Design the part that ties a drive to the front of its hot-swap carrier and earths it. Measure z back from the carrier's front, x from the centre and y from the middle plane, in mm.

The drive is 69.85 wide and 15 thick, and starts at z 16.7. Its side edges at y -7.5 are broken by at least 0.3. M3 screws enter its sides at y -4.5, z 26.1 and 102.7. It must rest in place before they are driven. Plastic rails lie outside it, each with three 2.2 pegs at y -3.3, z 20.2, 58 and 94, in seats 0.6 deep and 4.6 across the floor; their formed heads, 3.6 x 0.5, must not touch the drive.

The front assembly bears on this part at z 13.0 round screws at x -29.4 and -13.4, and at z 13.6 round one at x 30.7; all are 2.2 thick. The last, in line with the hinge of the carrier's lever, takes the plug's 59 N, both ways. Sprung earthing fingers land on both long edges near z 15. Cooling air, 1 l/s, passes through. Yearly need: 200,000.

A U of 0.6 mm stainless 304 does this in one pressing from a progressive die: a web across the front and an arm on each side of the drive. Bare stainless also gives the earthing fingers a clean contact.

The hinge-side screw stands 4.5 mm from the right arm. If that arm takes all 59 N, the web sees 59 x 4.5 / 2 = 133 N·mm on 0.9 mm³, about 150 MPa of 230, and more at the roots of the lips' reliefs. Lips 2 mm high stiffen the web, and nearly all the fingers land on them.

The arms are dimpled outward by 0.6 mm at the pegs, so the 0.5 mm heads stay clear of the drive. Two dimples in the web reach forward to z 13.0.

Two tabs carry the drive's front end until it is screwed. Its middle lies 41 mm behind them, so the assembly fixture must bear its rear end, at y -7.5. The tabs lie 0.2 mm below the drive, so the screws alone set its place. Reliefs beside tabs and lips let them bend cleanly. Twelve vents of 5 x 4.7 mm pass the air.

The part in FreeCAD (millimetres):

```python
"""Frame."""

import math

import FreeCAD as App
import Part
from FreeCAD import Vector

SIDES = (-1, 1)
DRIVE_W = 69.85
DRIVE_H = 15
MOUNT_Y = (14, 90.6)
MOUNT_Z = 3
HALF, DRIVE_END = DRIVE_H / 2, 116.7
FRAME_T, FRAME_R, FRAME_Z, FRAME_CORNER = 0.6, 0.6, 13.6, 2
FRAME_X = DRIVE_W / 2 + FRAME_T
ARM_TOP = {-1: 117.8, 1: 109.5}
TAB_Z, TAB_W, TAB_TIP_W, TAB_TIP_X, TAB_KNEE_X, RELIEF = 25.6, 7.2, 3, 27.4, 32.4, 0.8
TAB_PLAY = 0.2  # under the drive, so that its edges clear the tabs' bends and the screws alone place it
LIP_X, LIP_TOP, LIP_ROOT = 31.8, 15.6, HALF - 1.4  # lips stiffen the web, and the fingers' tips slide on them
LIPS = {-1: [(-LIP_X, -27), (-20, 10), (16, LIP_X)], 1: [(-LIP_X, LIP_X)]}  # the far one runs through
RAIL_HOLES, ARM_HOLE_D = [(MOUNT_Z - HALF, DRIVE_END - y) for y in MOUNT_Y], 3.2
STAKES = [(-3.3, z) for z in (20.2, 58, 94)]  # y, z: the rails' pegs are heat-staked in dimples of the frame's arms
PEG_HOLE_D = 2.4
PIVOT = (30.7, 4.6)
BOSS_X, BEZEL_HOLE_D, DIMPLE = (-29.4, -13.4), 2.5, (4.4, 0.6)
POST_X = PIVOT[0]  # the third bezel screw stands in line with the hinge, on the flat of the web
BEZEL_SCREWS = (*BOSS_X, POST_X)
FRAME_VENTS, FRAME_VENT = [(x, 2.75 * s) for x in (-22.5, -7.5, 0, 7.5, 15, 22.5) for s in SIDES], (5, 4.7, 0.6)


def outline(*points):
    """A polygon as a face; a third number rounds that corner."""
    corners = [Vector(p[0], p[1], 0) for p in points]
    path = []
    for i, point in enumerate(points):
        corner = corners[i]
        if len(point) == 3:
            radius = point[2]
            back = (corners[i - 1] - corner).normalize()
            ahead = (corners[(i + 1) % len(corners)] - corner).normalize()
            half_angle = back.getAngle(ahead) / 2
            run = radius / math.tan(half_angle)
            middle = corner + (back + ahead).normalize() * (radius / math.sin(half_angle) - radius)
            path.append((corner + back * run, middle, corner + ahead * run))
        else:
            path.append((corner,))
    edges = []
    for i, stop in enumerate(path):
        edges.append(Part.LineSegment(path[i - 1][-1], stop[0]).toShape())
        if len(stop) == 3:
            edges.append(Part.Arc(*stop).toShape())
    return Part.Face(Part.Wire(edges))


def upright_xz(face):
    """Stands a face up, from the XY plane to the XZ plane."""
    return face.rotated(Vector(0, 0, 0), Vector(1, 0, 0), 90)


def upright_yz(face):
    """Stands a face up, from the XY plane to the YZ plane."""
    return face.rotated(Vector(0, 0, 0), Vector(1, 1, 1), 120)


def emboss(body, point, direction):
    """A dimple in the body's sheet, whose face holds the point. It rises in the direction."""
    d, h = DIMPLE
    direction = Vector(*direction)
    punch = Part.makeCone(d / 2 + h, d / 2, h, Vector(*point), direction)
    return body.fuse(punch).cut(punch.translated(direction * -FRAME_T))


def frame_path(side, out, radius):
    """One half of the frame's section, from the web to the arm's end, at a distance out from the centre line."""
    x, z = FRAME_X - FRAME_T / 2, FRAME_Z + FRAME_T / 2
    miter = out * math.tan(math.pi / 8)
    return [
        (side * (x - FRAME_CORNER + miter), z - out, radius),
        (side * (x + out), z + FRAME_CORNER - miter, radius),
        (side * (x + out), ARM_TOP[side]),
    ]


# tabs
tab_y = -HALF - TAB_PLAY
tab_section = outline(
    (FRAME_X, 0),
    (FRAME_X, tab_y - FRAME_T, FRAME_R + FRAME_T),
    (TAB_TIP_X, tab_y - FRAME_T),
    (TAB_TIP_X, tab_y),
    (FRAME_X - FRAME_T, tab_y, FRAME_R),
    (FRAME_X - FRAME_T, 0),
)
tab_face = outline(
    (FRAME_X + 1, TAB_Z + TAB_W / 2),
    (TAB_KNEE_X, TAB_Z + TAB_W / 2, 3),
    (TAB_TIP_X, TAB_Z + TAB_TIP_W / 2, 1),
    (TAB_TIP_X, TAB_Z - TAB_TIP_W / 2, 1),
    (TAB_KNEE_X, TAB_Z - TAB_W / 2, 3),
    (FRAME_X + 1, TAB_Z - TAB_W / 2),
)
tab = (
    tab_section.translated(Vector(0, 0, TAB_Z - TAB_W / 2))
    .extrude(Vector(0, 0, TAB_W))
    .common(upright_xz(tab_face).extrude(Vector(0, -DRIVE_H, 0)))
)
tabs = [tab, tab.mirror(Vector(0, 0, 0), Vector(1, 0, 0))]

# web and arms
outer = [frame_path(s, FRAME_T / 2, FRAME_R + FRAME_T) for s in SIDES]
inner = [frame_path(s, -FRAME_T / 2, FRAME_R) for s in SIDES]
frame = (
    upright_xz(outline(*outer[0][::-1], *outer[1], *inner[1][::-1], *inner[0]))
    .translated(Vector(0, HALF, 0))
    .extrude(Vector(0, -DRIVE_H, 0))
)

# reliefs beside the tabs
reliefs = Part.makeBox(
    2 * DRIVE_W,
    2 * RELIEF,
    TAB_W + 2 * RELIEF,
    Vector(-DRIVE_W, -HALF - RELIEF, TAB_Z - TAB_W / 2 - RELIEF),
)
reliefs = reliefs.makeFillet(0.3, [e for e in reliefs.Edges if e.BoundBox.XLength > DRIVE_W])
frame = frame.cut(reliefs).fuse(tabs).removeSplitter()
arm_corners = [e for e in frame.Edges if e.BoundBox.ZMin > 100 and e.BoundBox.YLength < 0.01]
frame = frame.makeFillet(1, arm_corners)

# lips
for s in SIDES:
    lip = outline(
        (0, FRAME_Z),
        (s * HALF, FRAME_Z, FRAME_R + FRAME_T),
        (s * HALF, LIP_TOP),
        (s * (HALF - FRAME_T), LIP_TOP),
        (s * (HALF - FRAME_T), FRAME_Z + FRAME_T, FRAME_R),
        (0, FRAME_Z + FRAME_T),
    )
    for start, end in LIPS[s]:
        notch = Part.makeBox(
            end - start + 2 * RELIEF,
            HALF + 1 - LIP_ROOT,
            FRAME_T,
            Vector(start - RELIEF, min(s * LIP_ROOT, s * (HALF + 1)), FRAME_Z),
        )
        frame = frame.cut(notch).fuse(
            upright_yz(lip).translated(Vector(start, 0, 0)).extrude(Vector(end - start, 0, 0))
        )
        frame = frame.removeSplitter()

# where the rails are staked and screwed to the arms
for s in SIDES:
    for y, z in STAKES:
        frame = emboss(frame, (s * FRAME_X, y, z), (s, 0, 0))
for places, d in ((RAIL_HOLES, ARM_HOLE_D), (STAKES, PEG_HOLE_D)):
    frame = frame.cut(
        [Part.makeCylinder(d / 2, 2 * DRIVE_W, Vector(-DRIVE_W, y, z), Vector(1, 0, 0)) for y, z in places]
    )

# air and screw holes in the web
for x in BOSS_X:
    frame = emboss(frame, (x, 0, FRAME_Z), (0, 0, -1))
vent_x, vent_y, vent_r = FRAME_VENT
vent = Part.makeBox(vent_x, vent_y, 2, Vector(-vent_x / 2, -vent_y / 2, FRAME_Z - 1))
vent = vent.makeFillet(vent_r, [e for e in vent.Edges if e.BoundBox.ZLength > 1])
vents = [vent.translated(Vector(x, y, 0)) for x, y in FRAME_VENTS]
screws = [Part.makeCylinder(BEZEL_HOLE_D / 2, 2, Vector(x, 0, FRAME_Z - 1)) for x in BEZEL_SCREWS]
frame = frame.cut(vents).cut(screws).removeSplitter()

result = frame
Part.show(result)
```
